Right half of a ball server's mechanism case. Datum: x = 0 at the joint with the left half; (y, z) in mm, rear and up, from the housing's axis and the table.

- Balls up to 40.6 mm drop from a 42.6 mm bore at y = -24.5, seat with their centre at (-25, 71.5), and leave forward, 20 degrees up.
- Behind the ball, on that line, slides a 13 mm plunger, stroke 20. A 16.6 x 2 mm bush ends its guide 65 mm behind the ball's centre. A 3 mm wide tab on the plunger reaches up into the gearbox, 18 mm over that line.
- Steel pins: 3 x 28 at (28.1, 83.0) and (34.0, 105.0), 2 x 18 at (6, 119). Their pressed ends, with a 4.5 mm straight knurl, reach x = 22, 28 and 12. The left half supports their far ends.
- On the 2 mm pin a gate swings 20 degrees. Its two fingers, 5.2 mm thick, reach through the duct's rear wall and let down one ball at a time.
- Motor at (11.2, 105.0): can 20 x 15, boss 6, two M2 holes 12.3 apart; its 9.5 mm shaft drives a wheel at x = 17.8 to 20.3.
- A 5.5 mm spring pushes back with 0.85 N at (14, 125.5).
- Base posts: (x 28.5, y 42.3, z 59) and (0, -35.3, 48.4).
- The housing's shell is a cone round the case, of inner radius 77.2 at z = 14 and 58.2 at z = 134. Balls leave through its port, 45 wide and 56 high, with its middle at z = 81.3.
- A jam loads the lower gear pin with about 105 N.

50,000 a year.

Every shaft runs along x, so a half that opens at x = 0 can be moulded in ABS with nearly all its seats formed in the direction of draw. Walls are 1.6 mm. The ball's duct is 21 mm deep in this half, for 42 mm in all, and one rail stands in it to seat the ball.

The pins must stay square under 105 N, so they are pressed 5.8 to 8.5 mm deep into blind bosses, in bores 0.03 mm under size. The motor sits outside on a 2 mm plate. A 6.06 mm bore centres its boss, a 3 mm cup stops the can from turning, and two screws pull its face home, so the can's length doesn't matter.

Four spigots, 4.4 mm thick and 7 mm long, guide the left half before it reaches any pin, and take the closing screws. The small spring's pocket lies wholly in this half and reaches 3.6 mm over the joint, so the spring stays put while the case is open. A groove holds the bush, flared at the joint for easy entry.

The model, in build123d:

```python
"""Case right, drawn with its shafts along z: x, y and z here are the brief's y, z and x."""

import functools
import math
from build123d import *

BALL_D = 40
DRAFT = 0.6  # degrees, on inner walls, ribs and posts
TAPER = math.tan(math.radians(DRAFT))
WALL = 1.8
HEEL_Z, HEEL_R = 14, 79  # the housing's widest line, from which its shell tapers to DECK_R at DECK_Z
DECK_Z = 134
DECK_R = 60
SEAT = (-25, 71.5)
ELEVATION = 20  # the most that the port lets pass from the seat
STROKE, OVERTRAVEL = 20, 1
TIP_R = 6.5
TIP_L = 24
GUIDE_R = TIP_R + 0.15
GUIDE_L = TIP_L + STROKE + OVERTRAVEL
BUSH_R, BUSH_T, BUSH_PLAY = 8.3, 2, 0.08  # ends the guide, and keeps the spring captive on the plunger
HEAD_R = 6.9
CATCH_AT = 19
CATCH_W = 3
MODULE = 0.8
PINION_TEETH = 10
WHEEL_TEETH = 47
CENTRES = MODULE * (PINION_TEETH + WHEEL_TEETH) / 2
CAM_AT = (-46, 29)  # along and above the shot
LAYSHAFT_WAY, MOTOR_WAY = 75, 180
TRAIN = (LAYSHAFT_WAY, LAYSHAFT_WAY + 180, LAYSHAFT_WAY, MOTOR_WAY)  # directions from each gear to the next, from the cocking gear to the motor
CAM_X = 3
CAM_T = 2.4
WHEEL_W = 2.5
WHEEL_GAP = 0.8
HUB_GAP = 0.1
GEAR_X, GEAR_STEP = CAM_X + CAM_T + WHEEL_GAP, WHEEL_W + WHEEL_GAP
HUB_L = 2 * GEAR_STEP - HUB_GAP
END_PLAY = 0.15
PIN_GRIP = 0.03
PIN_D, PIN_L, PIN_XS, GATE_PIN_D, GATE_PIN_L, GATE_PIN_X = 3, 28, (-6, 0), 2, 18, -6
MOTOR_D = 20
MOTOR_FLATS = 15
MOTOR_BOSS_D = 6
MOTOR_THREAD = 2
MOTOR_HOLES = 12.3
MOTOR_X, MOTOR_PLATE, MOTOR_CUP = 25.6, 2, 3  # its face, which is screwed to the outside of the right case half
GATE_AT = (6, 119)
GATE_FROM = -2.6
GATE_TO = 4.8
GATE_SPRING_Y, GATE_SPRING_Z, POCKET_L, POCKET_OVER = 5.5, 125.5, 3.5, 3.6  # its pocket is all in the right case half, and reaches over the joint
GATE_SPRING = dict(wire=0.35, outer=5.5, active_coils=6, free_length=13.2, fitted_length=8.5)  # too short to buckle
CASE_WALL, CASE_HALF = 1.6, 21  # 42 between the walls at the seat
CASE_OUT = CASE_HALF + CASE_WALL
CHAMBER_Z, CASE_TOP = 50, 131.6
DUCT_FRONT, DUCT_REAR, ARCH_Z, MOUTH_Z = -46, -3, 116, 116.3  # a ball that the gate lets go rolls round the arch's edge, before the next lands on the upper finger
RAIL_X, RAIL_T, RAIL_ENDS = 9.5, 2, (-55, -27)
GEARBOX_N = 7.5  # the gearbox's underside, above the shot
GEARBOX_REAR = [(57.5, 80), (57.5, 108), (43.9, CASE_TOP)]
EAR_R = 3.6
EAR_T = 3
DOWEL_R = 2.2
DOWEL_L = 7
FLOOR_SCREW_Y = -35.3
MOUNT_X, MOUNT_Y, MOUNT_Z, MOUNT_T = 28.5, 42.3, 59, 2  # the slotted feet of the case
LARGE = (2.9, 2.4, 3.2)
SMALL = (2.2, 1.8, 2.5)


def sin(angle):
    return math.sin(math.radians(angle))


def cos(angle):
    return math.cos(math.radians(angle))


def polar(radius, angle, centre=(0, 0)):
    return centre[0] + radius * cos(angle), centre[1] + radius * sin(angle)


def shot(along, above=0.0):
    """y and z of a place in the plane of the shot."""
    return SEAT[0] - along * cos(ELEVATION) + above * sin(ELEVATION), SEAT[1] + along * sin(ELEVATION) + above * cos(ELEVATION)


def shot_z(y, above=0.0):
    """Height at y of a line that runs with the shot."""
    return SEAT[1] + ((SEAT[0] - y) * sin(ELEVATION) + above) / cos(ELEVATION)


SHAFTS = [shot(*CAM_AT)]  # cocking gear, gears 3, 2 and 1, motor; gear 2 shares the first one's pin, and gear 1 the second's
for direction in TRAIN:
    SHAFTS.append(polar(CENTRES, direction, SHAFTS[-1]))
GEAR_XS = [GEAR_X + k * GEAR_STEP for k in range(3)]
EARS = [((DUCT_FRONT - 5, 124), 0), ((-12, CHAMBER_Z - 5), 90), (shot(-55, -GUIDE_R - 5), 90 - ELEVATION), ((52.8, 123), 210)]  # place, way to the wall


def turned(*points):
    """A solid of revolution about z through points (r, z)."""
    with BuildPart() as part:
        with BuildSketch(Plane.XZ):
            Polygon(*points, align=None)
        revolve(axis=Axis.Z)
    return part.part


def drafted(outline, z0, z1):
    """A prism on a sketch or a list of corners, which narrows from z0 to z1."""
    with BuildPart() as part:
        with BuildSketch(Plane.XY.offset(z0)):
            if isinstance(outline, list):
                Polygon(*outline, align=None)
            else:
                add(outline)
        extrude(amount=abs(z1 - z0), dir=(0, 0, math.copysign(1, z1 - z0)), taper=DRAFT)
    return part.part


def corners(x0, x1, y0, y1):
    return [(x0, y0), (x1, y0), (x1, y1), (x0, y1)]


def block(x0, x1, y0, y1, z0, z1):
    return Solid.make_box(x1 - x0, y1 - y0, z1 - z0, Plane(origin=(x0, y0, z0)))


def peg(radius, tip, root, chamfer=0.0, taper=TAPER):
    """A drafted post of that radius at its tip."""
    way = math.copysign(chamfer, root - tip)
    end = [(radius - chamfer, tip), (radius, tip + way)] if chamfer else [(radius, tip)]
    return turned((0, tip), *end, (radius + taper * abs(root - tip), root), (0, root))


def bore(diameter, mouth, bottom, lead_in=0.3, taper=0.0):
    """A cored hole with a lead-in at its mouth."""
    r, depth = diameter / 2, abs(bottom - mouth) - lead_in
    return turned((0, mouth), (r + lead_in, mouth), (r, mouth + math.copysign(lead_in, bottom - mouth)), (r - taper * depth, bottom), (0, bottom))


def pilot(screw, mouth, bottom):
    """The drafted hole in which a screw forms its thread."""
    return bore(screw[1], mouth, bottom, 0.2, TAPER)


def mouth_chamfer(outline, mouth, bottom):
    """The chamfer round a pocket's mouth, from that outline inward."""
    with BuildPart() as part:
        with BuildSketch(Plane.XY.offset(mouth)):
            add(outline)
        extrude(amount=abs(bottom - mouth), dir=(0, 0, math.copysign(1, bottom - mouth)), taper=45)
    return part.part


def shell_room(gap=0.0):
    inset = WALL + gap
    return turned((0, 0), (HEEL_R - inset + TAPER * HEEL_Z, 0), (HEEL_R - inset, HEEL_Z), (DECK_R - inset, DECK_Z), (0, DECK_Z))


def outset(outline, amount):
    with BuildSketch() as sketch:
        Polygon(*outline, align=None)
        offset(amount=amount, kind=Kind.INTERSECTION)
    return sketch.sketch


def motor_outline(grow=0.0):
    with BuildSketch() as sketch:
        Circle(MOTOR_D / 2 + grow)
        Rectangle(2 * MOTOR_D, MOTOR_FLATS + 2 * grow, mode=Mode.INTERSECT)
    return sketch.sketch


def tunnel(half, z0, z1, rear, front):
    """Half of an upright oval that runs toward the port."""
    with BuildPart() as part:
        with BuildSketch(Plane.YZ.offset(front)):
            with Locations(((z0 + z1) / 2, 0)):
                SlotOverall(z1 - z0, 2 * half)
        extrude(amount=rear - front)
        split(bisect_by=Plane.XY)
    return part.part


def guide_plane(along=0.0):
    """Across the plunger's guide, that far behind the striking face; x points up from the shot, z to the rear."""
    return Plane(origin=(*shot(-BALL_D / 2 - along), 0), x_dir=(sin(ELEVATION), cos(ELEVATION), 0), z_dir=(cos(ELEVATION), -sin(ELEVATION), 0))


DUCT_OUT = (DUCT_FRONT - CASE_WALL, DUCT_REAR + CASE_WALL)
GEARBOX = [(y, shot_z(y, GEARBOX_N)) for y in (DUCT_OUT[1], 45)] + GEARBOX_REAR
CASE_OUTLINE = [(DUCT_OUT[0], CASE_TOP), (DUCT_OUT[0], CHAMBER_Z - CASE_WALL), (DUCT_OUT[1], CHAMBER_Z - CASE_WALL), *GEARBOX]
GATE_SLOT = [(DUCT_REAR - 1, 94.5), (DUCT_OUT[1] + 1, 94.5), (DUCT_OUT[1] + 1, CASE_TOP - 3), (3.5, CASE_TOP - 3), (3.5, CASE_TOP + 1), (DUCT_REAR - 1, CASE_TOP + 1)]
SPRING_SEAT_Y = GATE_SPRING_Y + GATE_SPRING["fitted_length"]


def case_rooms():
    """Ball duct, gearbox, arch and mouth of one case half."""
    return [drafted(corners(DUCT_FRONT, DUCT_REAR, CHAMBER_Z, CASE_TOP + 5), 0, CASE_HALF),
            drafted(outset([*GEARBOX, (DUCT_REAR, CASE_TOP), (DUCT_REAR, shot_z(DUCT_REAR, GEARBOX_N))][1:], -CASE_WALL), 0, CASE_HALF),
            tunnel(CASE_HALF - 0.3, CHAMBER_Z + 0.3, ARCH_Z, DUCT_FRONT + 1, DUCT_OUT[0] - 1),
            tunnel(CASE_HALF, CHAMBER_Z, MOUTH_Z, DUCT_FRONT, -90) & drafted(corners(-95, DUCT_OUT[0] - 0.1, 0, CASE_TOP), 0, CASE_OUT)]


def bush_groove():
    """The groove that takes the guide bush's rim, flared at the joint face."""
    radius, width = BUSH_R + BUSH_PLAY, BUSH_T + 2 * BUSH_PLAY
    with BuildSketch() as mouth:
        with Locations(Location((*shot(-BALL_D / 2 - GUIDE_L - BUSH_T / 2, -0.25), 0), -ELEVATION)):
            Rectangle(width + 1, 2 * radius + 0.5)
    return Solid.make_cylinder(radius, width, guide_plane(GUIDE_L - BUSH_PLAY)) + mouth_chamfer(mouth.sketch, 0, 0.7)


def case_passages():
    """What is cut through the walls from the joint face: the plunger's bore and slot, the gate's slot, the floor screw's notch."""
    return [Solid.make_cylinder(GUIDE_R, GUIDE_L + 3, guide_plane(-3)),
            bush_groove(),
            Solid.make_cylinder(HEAD_R + 0.25, BUSH_T + 3, guide_plane(GUIDE_L)),
            guide_plane().location * block(0, GEARBOX_N + 3, -CATCH_W / 2 - 0.2, CATCH_W / 2 + 0.2, CATCH_AT - 10, GUIDE_L + BUSH_T + 0.8),
            drafted(GATE_SLOT, 0, 0.6 - GATE_FROM),
            Solid.make_cylinder(LARGE[2] / 2, CASE_WALL + 2, Plane(origin=(FLOOR_SCREW_Y, CHAMBER_Z + 1, 0), z_dir=(0, -1, 0)))]


@functools.cache
def case_half():
    """What both halves share, on the side z > 0."""
    tube = GUIDE_R + CASE_WALL
    with BuildPart() as part:
        # Guide tube of the plunger, under the gearbox
        with BuildSketch(guide_plane(-1)):
            Circle(tube)
            Rectangle(GEARBOX_N + 1, 2 * tube, align=(Align.MIN, Align.CENTER))
            split(bisect_by=Plane.XZ, keep=Keep.BOTTOM)
        extrude(amount=GUIDE_L)

        # Collar round the guide bush
        ends = [-BALL_D / 2 - along for along in (GUIDE_L - 2, GUIDE_L + BUSH_T + 2)]
        collar = Solid.make_cylinder(BUSH_R + CASE_WALL, BUSH_T + 6, guide_plane(GUIDE_L - 3))
        add(collar & drafted([shot(*corner) for corner in corners(*ends, -12, GEARBOX_N + 1)], 0, 12))

        add(drafted(CASE_OUTLINE, 0, CASE_OUT))

        # Mouth, which lines the port and ends just inside the shell
        inside_shell = Plane(origin=(0, 0, 0), x_dir=(0, 0, 1), z_dir=(0, 1, 0)) * shell_room(0.4)
        add(tunnel(CASE_OUT, CHAMBER_Z - CASE_WALL, MOUTH_Z + CASE_WALL, DUCT_OUT[0] + 0.5, -90) & inside_shell)

        # The rooms leave a rail standing: one of the two that seat the ball, catch its bounce and lead it up the shot
        under = -math.sqrt((BALL_D / 2) ** 2 - RAIL_X**2) + TAPER * (CASE_OUT - 1 - RAIL_X)
        rail = drafted([(y, shot_z(y, under)) for y in RAIL_ENDS] + [(y, shot_z(y, under - RAIL_T)) for y in RAIL_ENDS[::-1]], CASE_OUT - 1, RAIL_X)
        add([room - rail for room in case_rooms()], mode=Mode.SUBTRACT)

        add(case_passages(), mode=Mode.SUBTRACT)

        # Slotted foot that stands on a post of the base
        add(drafted(corners(MOUNT_Y - 4.5, MOUNT_Y + 4.5, MOUNT_Z - 0.05, MOUNT_Z + MOUNT_T + 0.05), CASE_OUT - 0.5, MOUNT_X + 3.5))
        with BuildSketch(Plane(origin=(MOUNT_Y, MOUNT_Z - 1, MOUNT_X + 3), x_dir=(0, 0, 1), z_dir=(0, 1, 0))):
            SlotCenterToCenter(6, LARGE[2])
        extrude(amount=MOUNT_T + 2, mode=Mode.SUBTRACT)
    return part.part


def ear(place, way, length):
    """A screw boss on the case's rim."""
    with BuildSketch() as sketch:
        with Locations(Location((*place, 0), way)):
            Circle(EAR_R)
            Rectangle(EAR_R + 0.6, 2 * EAR_R, align=(Align.MIN, Align.CENTER))
    return drafted(sketch.sketch, 0, length)


def spring_pocket():
    """Three walls round the gate spring's end, and a rib beside it."""
    half, front = GATE_SPRING["outer"] / 2 + 0.3, SPRING_SEAT_Y - POCKET_L
    low, high, back, root = GATE_SPRING_Z - half, GATE_SPRING_Z + half, SPRING_SEAT_Y + TAPER * POCKET_OVER, CASE_HALF + 0.5
    with BuildSketch() as mouth:
        Polygon(*corners(front - 2, back + 0.6, low - 0.5, high + 0.2), align=None)
    with BuildPart() as part:
        add(drafted(corners(front, back + 1.9, low - 1.8, high + 1.45), root, -POCKET_OVER))
        add(drafted(corners(front, back + 1.9, high + 0.5, CASE_TOP - 0.5), root, 0))
        add(drafted(corners(front - 1, back, low, high), -POCKET_OVER, root), mode=Mode.SUBTRACT)
        add(mouth_chamfer(mouth.sketch, -POCKET_OVER, 0.8 - POCKET_OVER), mode=Mode.SUBTRACT)
        add(drafted(corners(back - 1.8, back + 0.5, GATE_SPRING_Z - 0.7, GATE_SPRING_Z + 0.7), root, half))
    return part.part


RIGHT_SEATS = [(SHAFTS[0], PIN_D, GEAR_XS[1] + HUB_L + END_PLAY, PIN_XS[0] + PIN_L), (SHAFTS[1], PIN_D, GEAR_XS[2] + HUB_L + END_PLAY, PIN_XS[1] + PIN_L),
               (GATE_AT, GATE_PIN_D, GATE_TO + END_PLAY, GATE_PIN_X + GATE_PIN_L)]
SEAT_FLOOR = 1.4
MOTOR_SEAT = Location((*SHAFTS[4], 0), 90)
MOTOR_SCREWS = [(-MOTOR_HOLES / 2, 0), (MOTOR_HOLES / 2, 0)]


def motor_recess(grow=0.0):
    """Room behind the motor's plate for the heads of its screws."""
    return drafted(motor_outline(grow - 0.3), CASE_HALF - 0.5, MOTOR_X - MOTOR_PLATE + grow)


with BuildPart() as part:
    add(case_half())
    for place, way in EARS:
        add(ear(place, way, EAR_T))
        with Locations(place):
            add(peg(DOWEL_R, -DOWEL_L, 0.5, 0.5))
            add(pilot(SMALL, -DOWEL_L, EAR_T), mode=Mode.SUBTRACT)
    add(spring_pocket())

    # Motor seat: the bearing boss is centred in a bore, a low cup clocks the can, and two screws draw its face home
    with Locations(MOTOR_SEAT):
        add(drafted(motor_outline(1.7), CASE_OUT - 0.5, MOTOR_X + MOTOR_CUP))
        add(drafted(motor_outline(0.3), MOTOR_X + MOTOR_CUP, MOTOR_X), mode=Mode.SUBTRACT)
        add(mouth_chamfer(motor_outline(0.9), MOTOR_X + MOTOR_CUP, MOTOR_X + MOTOR_CUP - 0.8), mode=Mode.SUBTRACT)
        add(motor_recess(), mode=Mode.SUBTRACT)
        add(bore(MOTOR_BOSS_D + 0.06, MOTOR_X, MOTOR_X - MOTOR_PLATE), mode=Mode.SUBTRACT)
        with Locations(*MOTOR_SCREWS):
            add(bore(MOTOR_THREAD + 0.4, MOTOR_X - MOTOR_PLATE, MOTOR_X, 0.2), mode=Mode.SUBTRACT)

    # Bosses into which the pins are pressed; the gear pins' stand out of the wall, and the gate pin's is hollow behind its seat
    for place, pin, face, end in RIGHT_SEATS:
        with Locations(place):
            add(peg(PIN_D, face, CASE_HALF + 0.5, 0.3))
            if end > CASE_HALF:
                add(peg(PIN_D, end + SEAT_FLOOR, CASE_OUT - 0.5, 0.3))
            else:
                add(peg(PIN_D - 1.3, end + SEAT_FLOOR, CASE_OUT), mode=Mode.SUBTRACT)
            add(bore(pin - PIN_GRIP, face, end), mode=Mode.SUBTRACT)

result = part.part
```
